A worm shaft pushes its ball bearing out of the housing with up to 1.47 kN. This part keeps the bearing in.

- Datum: the bearing's outer face, flush with the housing face around it; sizes in mm.
- Bearing: 40 outside. Only its outer ring may be touched. The inner ring and a circlip on the shaft turn at 3,000 rpm and need a clear circle of 27.
- Housing: three M4 threads at radius 26, 120° apart, 9.5 deep.
- Room: motor windings begin 8 in front of the datum; screw heads included, stay 2 clear of them.
- Dry motor space, up to 110 °C.
- 5,000 a year.

A flat ring does this job, so it is stamped from 3 mm S355 sheet: holes and bore are pierced, then the outside is blanked. Zinc plating keeps rust out of the motor.

The bore is 33 mm. It reaches 3.5 mm in over the bearing's edge all round and clears the turning parts by 3 mm. The outside is 64 mm, which leaves 3.75 mm of metal beyond each 4.5 mm screw hole, more than the sheet's thickness, so the holes pierce without bulging the edge.

Each screw takes a third of the thrust, 490 N. The ring is pushed about 8 mm inside the screw circle. If only 20 mm of its width works at each screw, bending is 490 × 7.75/(20 × 3²/6) = 127 MPa, about a third of the steel's yield. With low button heads of 2.2 mm the stack is 5.2 mm high and stays 2.8 mm from the windings.

The part in FreeCAD (millimetres):

```python
"""Bearing retainer. Holds the front bearing's outer ring against the worm's thrust"""

import math
import FreeCAD as App
import Part
from FreeCAD import Vector


def polar(r, angle, about=(0, 0)):
    return about[0] + r * math.cos(math.radians(angle)), about[1] + r * math.sin(math.radians(angle))


RETAINER_R = 32
RETAINER_T = 3
RETAINER_BORE = 33
RETAINER_SCREW_R = 26
RETAINER_ANGLES = (90, 210, 330)
M4_HOLE_D = 4.5

retainer = Part.makeCylinder(RETAINER_R, RETAINER_T)
holes = [Part.makeCylinder(RETAINER_BORE / 2, RETAINER_T)]
for angle in RETAINER_ANGLES:
    x, y = polar(RETAINER_SCREW_R, angle)
    holes.append(Part.makeCylinder(M4_HOLE_D / 2, RETAINER_T, Vector(x, y, 0)))
retainer = retainer.cut(holes)

result = retainer
Part.show(result)
```
